The rudder of a small aircraft is turned by a servo far below it, and this part links the two. Heights are from the lower end of the coupler on the servo.

The coupler has a 3.05 mm bore, free from 3.2 up to its top at 9.5, and an M2 set screw at 6.7. A plastic bush of 3 mm bore guides the shaft from 52 to 57. The rudder begins just above the bush and ends at 87.7; it has a 3.3 mm bore and is bonded on. The servo gives 0.25 N·m when stalled, and the rudder should follow it closely. Side load on the rudder is below 1 N. The place is open to rain and salt spray. Sixty a year.

Stiffness in twist matters more than strength. Over the 58 mm from the set screw to about the middle of the bond, a 3 mm steel shaft twists by 1.4° at 0.25 N·m; a 2 mm one would twist by 7°. The stress in the full round is 16 × 250 / (π × 27) = 47 MPa, and somewhat more at the flat, which is nothing for spring steel.

Straightened stainless 301 wire comes to size and bears the salt, so the shaft is only sawn to 70 mm, faced and chamfered by 0.3 at both ends. The chamfers lead it through the bush.

It starts at 4.2, clear of the servo's end of the coupler, and reaches 17 mm into the rudder. There the stalled torque loads the glue by about 1 MPa. At the lower end a flat, 0.4 deep and 5 long, is milled for the set screw, so the joint doesn't rely on friction on a round.

The model, in FreeCAD:

```python
"""Rudder shaft; z = 0 is its own lower end, 4.2 above the coupler's."""

import FreeCAD as App
import Part
from FreeCAD import Vector

EDGE = 0.3
PIN_D = 3
RUDDER_SHAFT_L = 70
SHAFT_FLAT = (0.4, 5)


def block(xs, ys, zs):
    size = [abs(b - a) for a, b in (xs, ys, zs)]
    return Part.makeBox(*size, Vector(min(xs), min(ys), min(zs)))


def slug(d, length, edge):
    piece = Part.makeCylinder(d / 2, length)
    rims = [e for e in piece.Edges if isinstance(e.Curve, Part.Circle)]
    return piece.makeChamfer(edge, rims)


shaft = slug(PIN_D, RUDDER_SHAFT_L, EDGE)
shaft = shaft.cut(block((-PIN_D, PIN_D), (PIN_D / 2 - SHAFT_FLAT[0], PIN_D), (0, SHAFT_FLAT[1])))

result = shaft.removeSplitter()
Part.show(result)
```
